- Drives one propeller shaft of a small quadcopter, at 1/5.7 of the motor's speed.
- Datum: rotor axis, at the gear's lower face, z up.
- Pinion: 10 teeth, module 0.3, 20°, profile shift +0.35, axis 10.08 mm away, teeth from z -0.6 to 2.6.
- Shaft: 2 mm steel, knurled, its lower end at z 0.7. It is pressed in by hand, without a gauge.
- Bush above: face at z 5.5, bore 2.03 mm. The gear must stop the shaft rising by more than 0.3 mm.
- Room: floor at z -1.05; posts from radius 9.2 outward; ceiling at z 2.9, with a 5 mm hole up to the bush.
- Up to 6.8 mNm and 6,330 rpm; 0.5 N of lift pulls the gear against the bush.
- Runs dry and unsealed, with a nylon pinion.
- Yearly need: 1,200,000.

A ratio of 5.7 on a 10-tooth pinion means 57 teeth. The pinion's shift of +0.35 is matched by -0.35 here, which keeps the standard centres of 10.05 mm; the remaining 0.03 mm is play. The teeth are also thinned by 0.05 mm, which gives the mesh some backlash.

The tooth load is only 6.8 / 8.55 = 0.8 N. With a form factor of about 0.4, the root stress is 0.8 / (2 x 0.3 x 0.4) = 3.3 MPa, so a 2 mm face is ample. Acetal runs dry against nylon and bronze, and moulds teeth this small.

The hub rises to z 5.2, 0.3 mm below the bush, and its end face takes the lift. Its bore is 1.96 mm wide and blind, with a 0.7 mm floor: the shaft is pressed until it bottoms, which sets its height without a gauge. Of the bore's 4.5 mm depth, the lead-in at its mouth takes 0.3 mm and the chamfer on the shaft's end 0.2 mm, which leaves 4 mm of grip.

Between hub and rim the web is 0.9 mm thick, with five 3 mm holes to save weight. All of it draws along the axis.

CAD program (CadQuery, mm):

```python
"""Rotor gear."""

import math
import cadquery as cq

DRAFT = 1
MODULE = 0.3
GEAR_TEETH = 57
SHIFT = 0.35
BACKLASH = 0.05
GEAR_W = 2
GEAR_WEB = 0.9
GEAR_HUB_D = 3.8
GEAR_HUB_H = 5.2
GEAR_FLOOR = 0.7
SHAFT_D = 2
PRESS = 0.04


def lean(height, degrees=DRAFT):
    return abs(height) * math.tan(math.radians(degrees))


def stud(d, start, end, draft=DRAFT):
    """A round boss or hole from one height to another, d across at the end and wider by its draft at the start."""
    return cq.Solid.makeCone(
        d / 2 + lean(end - start, draft),
        d / 2,
        abs(end - start),
        cq.Vector(0, 0, start),
        cq.Vector(0, 0, end - start),
    )


def toothed(teeth, shift, thinner=0):
    """An involute outline, 20 degrees, with a tooth on +x."""
    pitch = MODULE * teeth / 2
    base, tip, root = pitch * math.cos(math.radians(20)), pitch + MODULE * (1 + shift), pitch - MODULE * (1.25 - shift)
    middle = (root + tip) / 2

    def involute(r):
        return math.sqrt(max((r / base) ** 2 - 1, 0)) - math.acos(min(base / r, 1))

    def half(r):
        thickness = MODULE * (math.pi / 2 + 2 * shift * math.tan(math.radians(20))) - thinner
        return thickness / (2 * pitch) + involute(pitch) - involute(r)

    def at(r, side, k):
        angle = 2 * math.pi * k / teeth + side * half(r)
        return r * math.cos(angle), r * math.sin(angle)

    outline = cq.Workplane("XY").moveTo(*at(root, -1, 0))
    for k in range(teeth):
        if k > 0:
            outline = outline.lineTo(*at(root, -1, k))
        outline = (
            outline.threePointArc(at(middle, -1, k), at(tip, -1, k))
            .lineTo(*at(tip, 1, k))
            .threePointArc(at(middle, 1, k), at(root, 1, k))
        )
    return outline.close()


rim = MODULE * GEAR_TEETH / 2 - 1.3
holes = cq.Workplane("XY").polarArray(4.7, 0, 360, 5).circle(1.5).extrude(GEAR_W)
bore = (
    cq.Workplane("XY", origin=(0, 0, GEAR_FLOOR))
    .circle((SHAFT_D - PRESS) / 2)
    .extrude(GEAR_HUB_H - GEAR_FLOOR)
)

result = (
    toothed(GEAR_TEETH, -SHIFT, BACKLASH)
    .extrude(GEAR_W)
    .cut(stud(2 * rim, GEAR_W, GEAR_WEB))
    .union(stud(GEAR_HUB_D, 0.5, GEAR_HUB_H))
    .cut(holes)
    .cut(bore)
    .cut(stud(SHAFT_D - PRESS, GEAR_HUB_H, GEAR_HUB_H - 0.3, draft=35))
)
```
